The upper rear body panel of a sweeper robot carries the operator's console. 300 a year, with little money for tools.

Datum: road under the rear axle; x forward, z up. The panel covers everything behind x −190 and above z 598. The outer surface comes as data: about 810 mm wide at the bottom, rear face near x −346 there, closing in above z 1,000.

A litter bin's handle, 20 mm tube and 500 mm wide, stands against the tail, leaning forward 3°, with its top at z 802, x −335. Hands need 25 mm behind it.

The console's centre is at z 694, x −309, leaning forward 6°. From there, across to the right and up: display screws M4 at (±100, ±55), its 18 mm plug at (0, 0), and 22 mm controls at (180, −5), (180, 50), (−180, 50), (−180, −55). Lights shine out at y ±212, ±240 and ±268, z 910. A camera's lead leaves near z 980. Lenses over the lights and a pod over the camera's lead are bonded on from outside. The panel itself is bonded to a strip behind its front edge and to two pads inside its flanks, so it needs no screw holes of its own. Outdoor use.

At this size and volume a mould for injection is out of reach, so the panel is vacuum formed from 6 mm ABS, trimmed on a router and painted. It has about 1.4 times the area of its outline seen from behind, so 6 mm sheet thins to about 4.3 mm on average, near the 4 mm drawn; 4 mm sheet would thin to 2.9 mm. Its front edge lies in one upright plane, on which it is formed and held for trimming.

The handle decides the main feature, a recess with a flat floor 530 mm wide that leans forward 6°. It gives the 500 mm handle 15 mm at each side and about 25 mm for fingers behind its top, where it is pulled. Behind its legs the room falls to 15 mm at the panel's lower edge, too little for a hand. The handle must therefore stand upright, with the middle of its tube at x −356 all the way up: that leaves 26 mm at the lower edge and more above it, and the panel stays as drawn. The recess runs out through the panel's lower edge, since the handle comes up from below. Its sides slope at 55° and its edges are rounded, so the sheet draws in without thinning sharply and leaves the tool freely.

The same floor is the console. It has five 22.5 mm holes, for the four controls and the display's plug, and four of 4.5 mm for the display's screws. Above it, six 24 mm holes let the lights through, and one of 10 mm takes the camera's lead.

CAD program (CadQuery, mm):

```python
"""Rear panel, drawn on its front edge: the origin is at the brief's x -190, y 0, z 597; here x points right, y up and z to the rear."""

import math
import cadquery as cq

AFT = (-1, 0, 0)
RIGHT = (0, -1, 0)
SIDES = (1, -1)
CLEAR = {3: 3.4, 4: 4.5, 5: 5.5, 6: 6.6, 8: 9, 10: 11}


def grid(x, y):
    """Four points at plus and minus x and y."""
    return [(i * x, j * y) for j in SIDES for i in SIDES]


def sin(degrees):
    return math.sin(math.radians(degrees))


def cos(degrees):
    return math.cos(math.radians(degrees))


def tan(degrees):
    return math.tan(math.radians(degrees))


WALL = 4
SEAM = 2
GAP = SEAM / 2
SKIN = [  # level sections: height, rear, front, half width, fullness of the rear and of the front corners
    (0, -350, 1040, 422, 7, 5.7),
    (60, -350, 1040, 422, 7, 5.7),
    (120, -350, 1040, 422, 7, 5.7),
    (210, -354, 1074, 433, 7, 5.7),
    (300, -356, 1104, 436, 7, 5.7),
    (400, -356, 1103, 436, 7, 5.7),
    (510, -356, 1091, 429, 7, 5.7),
    (620, -346, 1061, 415, 7, 5.6),
    (740, -334, 1017, 394, 7, 5.4),
    (850, -332, 962, 367, 7, 5.1),
    (922, -302, 908, 343, 7, 4.8),
    (974, -258, 850, 316, 7, 4.4),
    (1002, -215, 800, 270, 5.5, 3.8),
    (1023, -60, 730, 208, 3.2, 3),
    (1039, 100, 570, 126, 2.3, 2.3),
    (1045, 220, 430, 58, 2, 2),
    (1045, 320, 322, 1, 2, 2),
]
REAR_SEAM = -189
WAIST = 597
TAIL_LEAN = 6
TAIL_RECESS = cq.Plane((-322, 0, 575), RIGHT, (-cos(TAIL_LEAN), 0, sin(TAIL_LEAN)))
TAIL_RECESS_SIZE = (530, 480, 30, 55)
DISPLAY_SCREWS, CHARGE_SOCKET, KEY_SWITCH, RELEASE_BUTTON, WATER_INLET = grid(100, 55), (180, -5), (180, 50), (-180, 50), (-180, -55)
TAIL_LAMP_Z = 910
TAIL_LAMP_HOLES = (212, 240, 268)
PANEL_HOLE = 22.5
LEAD_HOLE = 10
REAR_POD = cq.Plane((-288, 0, 982), RIGHT, AFT)
ARCH_X = 322
TAIL_SEAT = cq.Plane((REAR_SEAM - GAP, 0, WAIST), RIGHT, AFT)


def faired_rows():
    rows = SKIN
    for _ in range(6):
        between = [tuple(a + (b - a) * t for a, b in zip(p, q)) for p, q in zip(rows, rows[1:]) for t in (0.25, 0.75)]
        rows = [rows[0], *between, rows[-1]]
    return rows


ROWS = faired_rows()


def half_width(x, z):
    """Of the body at a point of the side view; negative outside it."""
    z = max(z, 0)
    if z >= ROWS[-1][0]:
        return -1
    below, k = 0, len(ROWS) - 1
    while k - below > 1:
        middle = (below + k) // 2
        below, k = (below, middle) if ROWS[middle][0] > z else (middle, k)
    t = (z - ROWS[k - 1][0]) / (ROWS[k][0] - ROWS[k - 1][0])
    _, rear, front, half, n_rear, n_front = (a + (b - a) * t for a, b in zip(ROWS[k - 1], ROWS[k]))
    u = (2 * x - rear - front) / (front - rear)
    n = n_front if u > 0 else n_rear
    return half * (1 - abs(u) ** n) ** (1 / n) if abs(u) < 1 else -1


def skin_point(fan, across):
    """The sections fan out from the nose (0) over the roof to the tail (180); each runs across from -90 to 90."""
    x, z = 350 + 22 * cos(fan), 30 * sin(fan)
    dx, dy, dz = 730 * cos(fan) * cos(across), 400 * sin(across), 1000 * sin(fan) * cos(across)
    inside, outside = 0, 2
    for _ in range(32):
        t = (inside + outside) / 2
        inside, outside = (t, outside) if abs(dy * t) < half_width(x + dx * t, z + dz * t) else (inside, t)
    return cq.Vector(x + dx * t, dy * t, z + dz * t)


def skin_section(fan):
    """Points and normals of one section."""
    return [(skin_point(fan, a), (skin_point(fan, a + 0.2) - skin_point(fan, a - 0.2)).cross(skin_point(fan + 0.2, a) - skin_point(fan - 0.2, a)).normalized())
            for a in range(-90, 91, 5)]


SECTIONS = [skin_section(fan) for fan in range(0, 181, 4)]


def skin(height):
    """The whole body under this height over the outer surface."""
    wires = []
    for section in SECTIONS:
        row = [p + n * height for p, n in section]
        curve = cq.Edge.makeSpline(row, parameters=list(range(len(row))))
        wires.append(cq.Wire.assembleEdges([curve, cq.Edge.makeLine(row[-1], row[0])]))
    return cq.Solid.makeLoft(wires)


def largest_face(shape):
    return max(shape.Faces(), key=lambda face: face.Area())


def recessed(floor, size, wall=0):
    """The body with a recess in it, to the outside of the sheet or, with a wall, to its inside."""
    outlines = []
    for height in (0, 44):
        grow = height / tan(size[3]) + wall * tan(size[3] / 2)
        outline = cq.Sketch().rect(size[0] + 2 * grow, size[1] + 2 * grow).vertices().fillet(size[2] + grow)
        outlines.append(outline.moved(cq.Location(cq.Vector(0, 0, height))))
    room = (
        cq.Workplane(floor)
        .workplane(offset=-wall)
        .placeSketch(*outlines)
        .loft(ruled=True)
        .faces(cq.selectors.DirectionMinMaxSelector(floor.zDir, False))
        .edges()
        .fillet(WALL + wall)
    )
    body = cq.Workplane(obj=skin(-wall)).cut(room)
    rim = largest_face(body.val()).innerWires()[0]
    return body.newObject(rim.Edges()).fillet(2 * WALL + 2 - wall)


# The sheet with its recess, which runs on below the panel's lower edge to the bin, whose handle stands in it
panel = (
    cq.Workplane(TAIL_SEAT)
    .center(0, GAP)
    .box(1200, 500, 200, centered=(True, False, False))
    .intersect(recessed(TAIL_RECESS, TAIL_RECESS_SIZE))
    .cut(recessed(TAIL_RECESS, TAIL_RECESS_SIZE, WALL))
)

# What stands beside the display, its lead and screws
console = cq.Workplane(TAIL_RECESS).center(0, 120)  # the middle of the display
panel = panel.cut(
    console.pushPoints([CHARGE_SOCKET, KEY_SWITCH, RELEASE_BUTTON, WATER_INLET, (0, 0)])
    .circle(PANEL_HOLE / 2)
    .extrude(20, both=True)
)
panel = panel.cut(console.pushPoints(DISPLAY_SCREWS).circle(CLEAR[4] / 2).extrude(20, both=True))

# Lamps, square to the skin
body = skin(0)
for y in TAIL_LAMP_HOLES:
    line = cq.Edge.makeLine(cq.Vector(ARCH_X, y, TAIL_LAMP_Z), cq.Vector(-600, y, TAIL_LAMP_Z))
    point = min((v.Center() for v in line.intersect(body).Vertices()), key=lambda p: p.x)
    normal = largest_face(body).normalAt(point)
    lamp = cq.Workplane(cq.Plane(point, normal=normal)).circle(24 / 2).extrude(20, both=True)
    panel = panel.cut(lamp).cut(lamp.mirror("XZ"))

# Where the camera's lead passes through the panel behind its pod
panel = panel.cut(cq.Workplane(REAR_POD).circle(LEAD_HOLE / 2).extrude(100, both=True))

result = cq.Workplane(obj=panel.val().moved(cq.Location(TAIL_SEAT).inverse))
```
